This part closes the top of a refrigerator's food compartment and carries the cooling gear, about 10 kg.

The wall lining below is 1,295 mm wide and 674.2 mm deep inside, with 9 mm corner radii, in 0.8 mm stainless. It ends 15 mm below the ceiling's surface. At the front it has only a 15 mm return at each side and a 160 mm strip in the middle; between them are the door openings, where a plastic trim laps 6 mm over the inside of the ceiling's edge. Foam is poured above.

Datum: centre line; y from the cabinet's front face, where the compartment starts at y = 51.8 mm. M5 screws come from below, into weld nuts (30 × 12 mm) that are welded on top before the foam is poured, at:
- evaporator: x = ±202, y = 458 and 502
- fan: x = ±22, y = 381
- air duct: x = ±260, y = 300 and 500
- fan panel: x = ±200, y = 254
- lamp: x = ±55, y = 150

Passages are needed for two 9.5 mm tubes at x = 230, y = 440 and 480, for the lamp's lead at (0, 150) in a 14 mm bush, and for a 22 mm grommet at (190, 330). Condensation is constant. Corners must wipe clean, at 6 mm radius or more. We make 1,200 a year.

A folded sheet would leave four open corners just where condensation gathers. I draw the ceiling as one shallow pan from 0.8 mm stainless 304, so that its corners have no seams. The draw is only 15 mm deep inside, which suits a simple tool at 1,200 a year.

The pan has an 8 mm cove all round between ceiling and rim, and 9 mm upright corners that continue those of the wall lining. The rim comes down to the lining's upper edge with the same inside size, so the two meet flush and can be welded. Over the door openings the rim's edge stays free; below the cove 15 − 8 = 7 mm of it is straight, which takes the trim's 6 mm lap.

Fourteen 5.3 mm holes take the M5 screws of evaporator, fan, duct, panel and lamp. Three holes of 14 mm pass the two tubes and the lamp's bush, and one of 22 mm takes the grommet. All of them lie in the flat area, well clear of the cove, where drawing would distort them.

The part in CadQuery (millimetres):

```python
"""Ceiling."""

import cadquery as cq

WIDTH = 1397
HEIGHT = 1584
DEPTH, WALL, SEAM = 792, 51, 15  # body, insulated wall, flanges
SKIN, LINER_R, COVE = 0.8, 9, 8
FRAME = 66  # face of jambs, header and sill
HALF_W, HALF_H = WIDTH / 2, HEIGHT / 2
BACK = DEPTH - SEAM  # outer face of the back
HEAD_Z = HALF_H - FRAME
ROOM_X, ROOM_Y, ROOM_Z = HALF_W - WALL, BACK - WALL, HALF_H - WALL
SHELF_Y = (WALL + SKIN + ROOM_Y) / 2
COIL_W = 380
EVAPORATOR_D = 88
FAN_L = 100
BLADE_Y = FAN_L - 15
EVAPORATOR_Y = 480
HOUSING_W = 500
HOUSING_L = 260
HOUSING_Y = EVAPORATOR_Y + EVAPORATOR_D / 2 + 6 - HOUSING_L / 2
RISER_X = 230
RISER_GAP = 40
LAMP_Y = 150
CLEAR = 5.3
BUSH = (190, 330)  # wires into the housing
RISERS = [(RISER_X, EVAPORATOR_Y - y) for y in (RISER_GAP, 0)]  # the evaporator's outlet and inlet
FIXINGS = {  # the screws' places in the ceiling
    "evaporator": [(s * (COIL_W / 2 + 12), EVAPORATOR_Y + y) for s in (-1, 1) for y in (-22, 22)],
    "hanger": [(x, HOUSING_Y + BLADE_Y - HOUSING_L / 2 + 26) for x in (-22, 22)],
    "housing": [(s * (HOUSING_W / 2 + 10), HOUSING_Y + y) for s in (-1, 1) for y in (-100, 100)],
    "panel": [(x, HOUSING_Y - HOUSING_L / 2 - 16) for x in (-200, 200)],
    "lamp": [(x, LAMP_Y) for x in (-55, 55)],
}


def holes(places, d):
    return cq.Workplane("XY", origin=(0, 0, HEAD_Z)).pushPoints(places).circle(d / 2).extrude(WALL)


def compartment(wall):
    """The top of the food's room, coved all round, or with its wall the liner's outside."""
    return (
        cq.Workplane("XY", origin=(0, SHELF_Y, HEAD_Z))
        .rect(2 * (ROOM_X + wall), 2 * (ROOM_Y - SHELF_Y + wall))
        .extrude(ROOM_Z + wall - HEAD_Z)
        .edges("|Z")
        .fillet(LINER_R + wall)
        .faces(">Z")
        .edges()
        .fillet(COVE + wall)
    )


# a seamless pan, whose rim comes down to the level of the wall lining's upper edge
result = (
    compartment(SKIN)
    .cut(compartment(0))
    .cut(holes([place for places in FIXINGS.values() for place in places], CLEAR))
    .cut(holes([(0, LAMP_Y), *RISERS], 14))
    .cut(holes([BUSH], 22))
)
```
